Plastic body shells hang from a round metal deck inside an indoor robot. This part joins the two at six places round the rim. Radii count from the body's axis, heights from the deck's top.
- Deck: flat, edge at radius 150, captive M4 thread at radius 114.
- Shell: a flat upright boss face, 14 mm across, at radius 172, with an M4 thread 17 mm up that points inward.
- The shells are printed and painted, so the boss may sit 1.5 mm off, inward, outward or sideways. The joint must take that up without force.
- A stop button on the shell is pressed with 100 N at 66° above level. One bracket may have to carry all of the 91 N downward part.
- A long screwdriver reaches the deck screw from above.
- Yearly need: 240.

An L of sheet steel does this job: laser-cut DC01 with one bend, then zinc-plated. Nothing about it needs a tool of its own.

The foot is 68 mm long, so it reaches from the boss face at radius 172 past the thread at 114. The upright is 26 mm high, enough to surround a screw at 17 mm.

Between the deck's edge and the boss face the foot hangs free for 22 mm. With 91 N there, the moment is 2.0 N m. A strip 20 mm wide and 2.5 mm thick then sees 96 MPa. At 2 mm it would see 150 MPa, and soft DC01 may yield at about 140.

Both holes are slots, 7.5 x 4.5 mm. The one in the foot runs inward and outward, the one in the upright runs sideways. Each gives 1.5 mm either way, so the fitter can tighten the screws without pulling the shell out of shape. The inside bend radius equals the thickness.

The part in OpenSCAD (millimetres):

```openscad
// Shell bracket. x (AFT) counts inward from the boss face at radius 172, z up from the deck's top.

$fn = 96;

M4_CLEAR = 4.5;
ANGLE_R = 172;
ANGLE_T = 2.5;
ANGLE_W = 20;
ANGLE_FOOT = 68;
ANGLE_H = 26;
ANGLE_SCREW_H = 17;
ANGLE_SCREW_R = 114;
ANGLE_SLOT = 7.5;
eps = 0.01;

module stadium(length, width) {
    hull()
        for (side = [-1, 1])
            translate([side * (length - width) / 2, 0])
                circle(d = width);
}

module slot() {
    translate([0, 0, -eps])
        linear_extrude(ANGLE_T + 2 * eps)
            stadium(ANGLE_SLOT, M4_CLEAR);
}

function arc(centre, r, start, end, steps = $fn / 4) =
    [for (i = [0 : steps])
        let (a = start + (end - start) * i / steps)
        centre + r * [cos(a), sin(a)]];

// Sheet bent to an L, with an inside radius of one thickness at the bend.
module bent_strip(foot, height, thickness, width) {
    centre = [2 * thickness, 2 * thickness];
    rotate([90, 0, 0])
        linear_extrude(width, center = true)
            polygon(concat(
                arc(centre, 2 * thickness, 180, 270),
                [[foot, 0], [foot, thickness]],
                arc(centre, thickness, 270, 180),
                [[thickness, height], [0, height]]
            ));
}

difference() {
    bent_strip(ANGLE_FOOT, ANGLE_H, ANGLE_T, ANGLE_W);
    translate([ANGLE_R - ANGLE_SCREW_R, 0, 0])
        slot();
    translate([0, 0, ANGLE_SCREW_H])
        rotate([90, 0, 90])
            slot();
}
```
